Rain must not creep under the metal collars of an outdoor fuse, so a ring closes the gap where each collar ends on the ceramic tube. The tube is 50 mm across and has a groove 3.9 mm wide with a floor 45.4 mm across and 0.5 mm corner radii. From the groove's side nearest the tube's middle, the collar's edge lies at 1.5 mm. The collar is pushed on with a 50 mm bore, over the ring, and its rim is then rolled down to 48 mm inside and 50 mm outside.

The ring has to go on over the 49.7 mm end of the tube. It sees -25 °C in winter and about 90 °C at full load, briefly more on overload, plus sunlight, for the fuse's whole life. Yearly need: 60,000.

Silicone stays elastic over this temperature range, stands sunlight, and stretches over the tube's end. The ring is compression-moulded and parted at the bead's shoulder, which keeps the flash line off the sealing band.

Its section is a step. The band is 1.7 mm thick and lies under the collar's rim. The room there is (48 - 45.4)/2 = 1.3 mm, so the rim squeezes it by a little under a quarter. Before rolling, the fitted band is about 48.8 mm across, and the 50 mm collar passes over without scraping it.

The bead, 1.5 mm wide and 51 mm across, fills the groove between its side and the collar's edge, and covers that edge. A free bore of 44.6 mm leaves the ring stretched by about 2%, so it stays put while the cap goes on. The 0.5 mm radius on the inner corner matches the groove.

The part in FreeCAD (millimetres):

```python
"""Rim seal. Drawn at its free size. Its band sits in the groove, lower than the tube's 49.7 mm end, and the collar's rim squeezes it by a quarter."""

import FreeCAD as App
import Part
from FreeCAD import Vector

GROOVE_R = 0.5
SEAL_BORE, SEAL_W, SEAL_T = 44.6, 3.2, 1.7  # stretched 2% in its groove
BEAD_W, BEAD_D = 1.5, 51  # the part of the seal beyond the collar

r = SEAL_BORE / 2
seal = Part.makeCylinder(BEAD_D / 2, BEAD_W).fuse(Part.makeCylinder(r + SEAL_T, SEAL_W))
seal = seal.cut(Part.makeCylinder(r, SEAL_W)).removeSplitter()
seal = seal.makeFillet(GROOVE_R, [e for e in seal.Edges if abs(e.CenterOfMass.z) < 0.01])

result = seal
Part.show(result)
```
